This is the front leg of the outer pair in an X-legged deck table, measured from the crossing pivot with x toward the foot and y toward the leg's upper side. The pivot is a 9 mm sleeve made for 24 mm of wood, with a 9.2 mm knurled neck and a 12.5 x 2 mm head flush outside; the inside face takes a 12 mm bar at x = -435, 17 mm deep, a 4 mm wood screw at -410, 18 mm deep, an 8 mm dowel at (257, 23), 15 mm deep, and a 22 x 10 x 16 mm tenon at (307, 31), its long side turned 9° from x toward y. The arm stands at 49.4°, 40.4° or 29.4° to the floor, which at the steepest is 323.7 mm below the pivot; the foot takes 235 N about 400 mm out, in salt and rain, and we need 300 a year.

The foot load bends the leg most at the pivot: 235 N x 0.4 m = 94 N m. Teak 46 mm deep and 24 mm thick there, less the hole, sees about 11 MPa.

I rout the profile from one board. The upper arm is straight and 45 mm deep, and the foot sweeps up on 2200 mm radii, shallow enough for the grain to run through. The sole is flat on the floor at 49.4°, then turns up 15° to a heel rounded at 50 mm, so it rolls at the flatter angles.

The sleeve hole is 9.1 mm, tight on the knurled neck, with a 13 mm recess 2 mm deep. The bar's socket is 12.3 mm wide for epoxy and 18 mm deep, which keeps 6 mm of wood outside it. The mortise is 17 mm deep and keeps 7 mm. Both faces have their edges rounded to 3 mm.

CAD program (FreeCAD, mm):

```python
"""Front outer leg."""

import FreeCAD as App
import Part
from FreeCAD import Vector
from math import asin, cos, radians, sin, sqrt

HEIGHT = 700
TOP_T, BOARD = 20, 24  # planed thickness of the top, and of rails and legs
PLAY = 0.3  # in a joint that epoxy fills
MORTISE_DEPTH = 17
RELIEF_R, RELIEF_IN = 2.1, 1.45  # the cutter runs out in each corner of a mortise
ARM = 435  # pivot to hinge, and pivot to locking bar
LEAN = 49.4  # of the upper arms at dining height
LEG_W, LEG_EDGE_R = 45, 3
SWEEP_R = 2200
UPPER_SWEEP_X, LOWER_SWEEP_X = -85, -30  # where each edge starts to curve
HEEL_X, HEEL_ANGLE = 350, 15  # the sole turns up toward the heel this far from the pivot
TOE_R, HEEL_R = 7, 50
STRETCHER_W = 32
STRETCHER_AT, STRETCHER_TILT = (307, 31), 9
STRETCHER_TENON = (22, 10)
DOWEL_AT = 35
DOWEL_HOLE, DOWEL_DEPTH = 8.1, 16
HINGE_DROP = 26
PILOT_D = 2.8
BAR_D, BAR_DEPTH = 12, 18  # bright drawn 1.4401 rod, 380 MPa proof stress
BLOCK_SCREW_AT = 25
BLOCK_PILOT_DEPTH = 19
SLEEVE_HOLE = 9.1
RECESS_D = 13
SLEEVE_HEAD_H = 2
UNDERSIDE = HEIGHT - TOP_T
HINGE_Z = UNDERSIDE - HINGE_DROP
PIVOT_Z = HINGE_Z - ARM * sin(radians(LEAN))
BAR_HOLE = BAR_D + PLAY
STRETCHER_SEAT = App.Placement(Vector(*STRETCHER_AT, 0), App.Rotation(Vector(0, 0, 1), STRETCHER_TILT))
KNEE_DOWEL = STRETCHER_SEAT.multVec(Vector(-STRETCHER_W / 2 - DOWEL_AT, 0, 0))


def inside(x=0, y=0):
    """A point on the inside face of the leg."""
    return Vector(x, y, -BOARD / 2)


def mortise(tenon):
    """Fits a square tenon on all four sides."""
    width, thickness = (size + PLAY for size in tenon)
    pocket = Part.makeBox(width, thickness, MORTISE_DEPTH, inside(-width / 2, -thickness / 2))
    x, y = width / 2 - RELIEF_IN, thickness / 2 - RELIEF_IN
    reliefs = [
        Part.makeCylinder(RELIEF_R, MORTISE_DEPTH, inside(i * x, j * y))
        for i in (-1, 1)
        for j in (-1, 1)
    ]
    return pocket.multiFuse(reliefs).removeSplitter()


def sweep_to_sole(x, y, sole, angle):
    """Middle and end of the curve from (x, y) to the line that leaves the sole point at this angle."""
    ux, uy = cos(radians(angle)), sin(radians(angle))
    dx, dy = sole.x - x, sole.y - (y + SWEEP_R)
    along = dx * ux + dy * uy
    root = sqrt(along**2 - dx**2 - dy**2 + SWEEP_R**2)
    reach = min(-along - root, -along + root, key=abs)
    end = Vector(sole.x + reach * ux, sole.y + reach * uy, 0)
    half = asin((end.x - x) / SWEEP_R) / 2
    middle = Vector(x + SWEEP_R * sin(half), y + SWEEP_R * (1 - cos(half)), 0)
    return middle, end


def edge_at(shape, point):
    """The edge whose middle is nearest to the point."""
    return min(shape.Edges, key=lambda edge: edge.CenterOfMass.distanceToPoint(point))


def leg_blank():
    """A straight upper arm, and a foot that sweeps out and rolls on its heel at the lower heights."""
    r = LEG_W / 2
    lean = App.Rotation(Vector(0, 0, 1), LEAN)
    sole = lean.multVec(Vector(HEEL_X, -PIVOT_Z, 0))
    upper, toe = sweep_to_sole(UPPER_SWEEP_X, r, sole, LEAN)
    lower, heel = sweep_to_sole(LOWER_SWEEP_X, -r, sole, LEAN - HEEL_ANGLE + 180)
    top_end, top_sweep = Vector(-ARM, r, 0), Vector(UPPER_SWEEP_X, r, 0)
    low_end, low_sweep = Vector(-ARM, -r, 0), Vector(LOWER_SWEEP_X, -r, 0)
    outline = Part.Wire([
        Part.LineSegment(top_end, top_sweep).toShape(),
        Part.Arc(top_sweep, upper, toe).toShape(),
        Part.LineSegment(toe, sole).toShape(),
        Part.LineSegment(sole, heel).toShape(),
        Part.Arc(heel, lower, low_sweep).toShape(),
        Part.LineSegment(low_sweep, low_end).toShape(),
        Part.Arc(low_end, Vector(-ARM - r, 0, 0), top_end).toShape(),
    ])
    outline.translate(inside())
    blank = Part.Face(outline).extrude(Vector(0, 0, BOARD))
    blank = blank.makeFillet(HEEL_R, [edge_at(blank, sole), edge_at(blank, heel)])
    return blank.makeFillet(TOE_R, [edge_at(blank, toe)])


leg = leg_blank()
rims = [edge for edge in leg.Edges if abs(edge.CenterOfMass.z) > BOARD / 2 - 0.01]
leg = leg.makeFillet(LEG_EDGE_R, rims)

# pivot sleeve, let in from the outside
leg = leg.cut(Part.makeCylinder(SLEEVE_HOLE / 2, BOARD, inside()))
leg = leg.cut(Part.makeCylinder(RECESS_D / 2, SLEEVE_HEAD_H, Vector(0, 0, BOARD / 2 - SLEEVE_HEAD_H)))

# locking bar, block screw and knee dowel, bored from the inside
leg = leg.cut(Part.makeCylinder(BAR_HOLE / 2, BAR_DEPTH, inside(-ARM)))
leg = leg.cut(Part.makeCylinder(PILOT_D / 2, BLOCK_PILOT_DEPTH, inside(-ARM + BLOCK_SCREW_AT)))
leg = leg.cut(Part.makeCylinder(DOWEL_HOLE / 2, DOWEL_DEPTH, inside(KNEE_DOWEL.x, KNEE_DOWEL.y)))

stretcher_mortise = mortise(STRETCHER_TENON)
stretcher_mortise.Placement = STRETCHER_SEAT
result = leg.cut(stretcher_mortise)
Part.show(result)
```
